The robot's 8 kg battery lies in a tray and must not knock to and fro when the robot brakes or crosses a sill. A stop holds its front. Behind it, a flat steel bar 182 mm long and 30 mm high is screwed across, 4 mm from the battery's rear face. Your part fills that gap and presses the battery forward with about 100 N.

From the middle of the bar: the battery's face is flat for 62 mm to each side, and its plugs begin 17 mm above. The bar comes off whenever the battery is changed, and the part should stay on it. 200 a year.

A soft pad takes up the tolerance of tray and battery, which a hard block in a 4 mm gap could not.

I use 6 mm foam, squeezed by a third to 4 mm. At 110 x 20 mm its area is about 2,180 mm², so 100 N asks for a foam that gives 46 kPa at that squeeze. That force is more than the battery's own weight of 78 N, so a jolt of 1 g does not lift it off its stop.

The length stays on the flat of the battery's face. The height of 20 mm stays on the bar and 7 mm below the plugs. The outline is die-cut from sheet with 5 mm corners, and glue holds the pad to the bar.

The part in FreeCAD (millimetres):

```python
"""Battery pad."""

import FreeCAD as App
import Part
from FreeCAD import Vector

BATTERY_PAD = (110, 20)
BATTERY_PAD_T = 6

w, h = BATTERY_PAD
pad = Part.makeBox(w, h, BATTERY_PAD_T, Vector(-w / 2, -h / 2, 0))
corners = [e for e in pad.Edges if e.BoundBox.ZLength > BATTERY_PAD_T / 2]
pad = pad.makeFillet(5, corners)

result = pad
Part.show(result)
```
